- Closes the rear of a 40 mm square motor housing and keeps coolant out (IP67).
- Datum: the joint face and the shaft axis.
- Housing's opening: 37 mm round, joined to an upright channel 13 wide whose top is 23 above the axis, with R2 corners. The housing's sides are crowned to R62 and its corners rounded to R4. It has a wire ridge on top, 19.2 wide and 25.3 high.
- A moulded rubber seal, 0.85 wide and 1 high with rounded edges, follows the opening 0.5 outside it.
- Four M2.5 screws, heads 5 mm and 2.1 high, at ±15.3 both ways; they also hold the housings together.
- An encoder's plug and cable reach 2.6 behind the joint, above the axis.
- Up to 6.2 mm is free behind the joint: the motor may be 135 long, and the joint lies 128.8 behind the shaft's end.
- 20,000 a year.

A380 die-casts in two halves here, since everything opens toward the front or the rear. One milling set-up then does the pilot, groove and holes.

The cover is 6 mm thick, with a room 3.4 deep inside for plug and cable, which leaves 2.6 mm of back. Its outline follows the housing's crowned sides and ridge. The screws sit in corner notches on 2 mm of metal, so their heads end 4.1 from the joint, below the back.

A pilot of 36.9, 1.2 long, centres the cover in the 37 mm opening. The seal's groove starts at the pilot's wall and is 1.1 wide and 0.8 deep. That squeezes the 1 mm seal by a fifth and leaves the rubber room to spread. There is no space for a wider one: outside the groove only 0.45 mm of metal is left at the middle of the bottom and of the two upright sides, and between groove and screw holes 0.7 mm.

The model, in build123d:

```python
"""End cover."""

import functools
import math
from build123d import *

BODY, CROWN_R, CORNER_R = 40, 62, 4  # across the crowned sides
TIE_AT = 15.3
TIE_HOLE = 2.8
LEAD_IN = 0.3
ENCODER_SEAT_D = 37
RIDGE_W, RIDGE_TOP, RIDGE_DRAFT = 19.2, 25.3, 7
CHANNEL_W, CHANNEL_TOP, CHANNEL_R = 13, 23, 2  # wire way over the encoder
COVER_T, COVER_RIM, COVER_SEAT, COVER_DRAFT, COVER_NOTCH_R = 6, 4.4, 2, 2, 3.4
COVER_ARM, COVER_ARM_R, COVER_NOSE_TOP, COVER_NOSE_FOOT = 21, 5, 23.8, 19
COVER_ROOM_D, COVER_ROOM = 30, 3.4
COVER_PILOT_L, COVER_PILOT_PLAY = 1.2, 0.1  # enters the encoder's seat
SEAL_DEPTH = 0.8
COVER_GROOVE = (-COVER_PILOT_PLAY / 2, 1.05)  # its two walls, off the housing's opening


def slope(angle):
    return math.tan(math.radians(angle))


def square(half):
    return [(a * half, b * half) for a in (-1, 1) for b in (-1, 1)]


def across(x):
    return Plane.YZ.offset(x)


def outline(points, plane=Plane.XY):
    with BuildSketch(plane) as sketch:
        with BuildLine():
            Polyline(*points, close=True)
        make_face()
    return sketch.sketch.faces()[0]


def half_section(steps, axis="X"):
    """Half the section of a round shape, from (place along the axis, diameter)."""
    if axis == "X":
        return outline([(at, d / 2) for at, d in steps])
    return outline([(d / 2, at) for at, d in steps], Plane.XZ)


def body_section(x, ridge=False):
    """Four crowned sides with blended corners; if asked, with the wire ridge on top."""
    centre = CROWN_R - BODY / 2
    corner = (math.sqrt(2 * CROWN_R**2 - centre**2) - centre) / 2
    corners = [(corner, -corner), (corner, corner), (-corner, corner), (-corner, -corner)]
    with BuildSketch(across(x)) as section:
        with BuildLine():
            for start, end in zip(corners, corners[1:] + corners[:1]):
                RadiusArc(start, end, -CROWN_R)
        make_face()
        fillet(section.vertices(), CORNER_R)
        if ridge:
            root = RIDGE_W / 2 + RIDGE_TOP * slope(RIDGE_DRAFT)
            Polygon((root, 0), (RIDGE_W / 2, RIDGE_TOP), (-RIDGE_W / 2, RIDGE_TOP), (-root, 0), align=None)
            fillet([v for v in section.vertices() if v.Y > 0 and abs(v.X) < root - 1], 0.5)
    return section.sketch


def rear_opening(grow, plane=Plane.YZ):
    """The rear housing's mouth, encoder seat and wire way, grown by so much."""
    top = CHANNEL_TOP + grow
    with BuildSketch(plane) as mouth:
        Circle(ENCODER_SEAT_D / 2 + grow)
        Rectangle(CHANNEL_W + 2 * grow, top, align=(Align.CENTER, Align.MIN))
        fillet(mouth.vertices().group_by(Axis.Y)[-1], CHANNEL_R + grow)
        fillet([v for v in mouth.vertices() if CHANNEL_TOP / 2 < v.Y < ENCODER_SEAT_D / 2 + grow], CHANNEL_R - grow)
    return mouth.sketch


@functools.cache
def end_cover_casting():
    arm = COVER_ARM / 2
    with BuildPart() as cover:
        extrude(body_section(0, ridge=True), amount=COVER_T, taper=COVER_DRAFT)
        extrude(outline([(0, RIDGE_TOP + 0.05), (COVER_RIM, COVER_NOSE_TOP), (COVER_T, COVER_NOSE_FOOT + 1.2), (COVER_T, BODY), (0, BODY)], Plane.XZ),
                amount=BODY, both=True, mode=Mode.SUBTRACT)
        with BuildSketch(across(COVER_RIM)):  # the corners lie lower than the cross between them
            with Locations(*square(arm + BODY / 4 + 0.4)):
                RectangleRounded(BODY / 2, BODY / 2, COVER_ARM_R)
        extrude(amount=COVER_T, taper=-10, mode=Mode.SUBTRACT)
        with BuildSketch(across(COVER_SEAT)):
            with PolarLocations(TIE_AT * math.sqrt(2) + 2, 4, 45):
                SlotCenterToCenter(4, 2 * COVER_NOTCH_R)
        extrude(amount=COVER_T, taper=-COVER_DRAFT, mode=Mode.SUBTRACT)
    return cover.part


def cover_room():
    with BuildPart() as room:
        with BuildSketch(across(-COVER_PILOT_L)):
            Circle(COVER_ROOM_D / 2)
            with Locations((0, CHANNEL_TOP / 2 - 1)):
                RectangleRounded(CHANNEL_W - 4, CHANNEL_TOP - 2, CHANNEL_R)
        extrude(amount=COVER_PILOT_L + COVER_ROOM, taper=2 * COVER_DRAFT)
    return room.part


COVER_PILOT_D = ENCODER_SEAT_D - COVER_PILOT_PLAY
COVER_PILOT_STEPS = [(-COVER_PILOT_L, COVER_PILOT_D - 2 * LEAD_IN), (LEAD_IN - COVER_PILOT_L, COVER_PILOT_D), (0, COVER_PILOT_D)]

with BuildPart() as cover:
    add(end_cover_casting())
    extrude(rear_opening(COVER_GROOVE[1]) - rear_opening(COVER_GROOVE[0]), amount=SEAL_DEPTH, mode=Mode.SUBTRACT)
    revolve(half_section([(-COVER_PILOT_L, 0), *COVER_PILOT_STEPS, (0, 0)]), Axis.X)
    add(cover_room(), mode=Mode.SUBTRACT)
    with Locations(across(COVER_SEAT)):
        with Locations(*square(TIE_AT)):
            Hole(TIE_HOLE / 2, COVER_SEAT)

result = cover.part
```
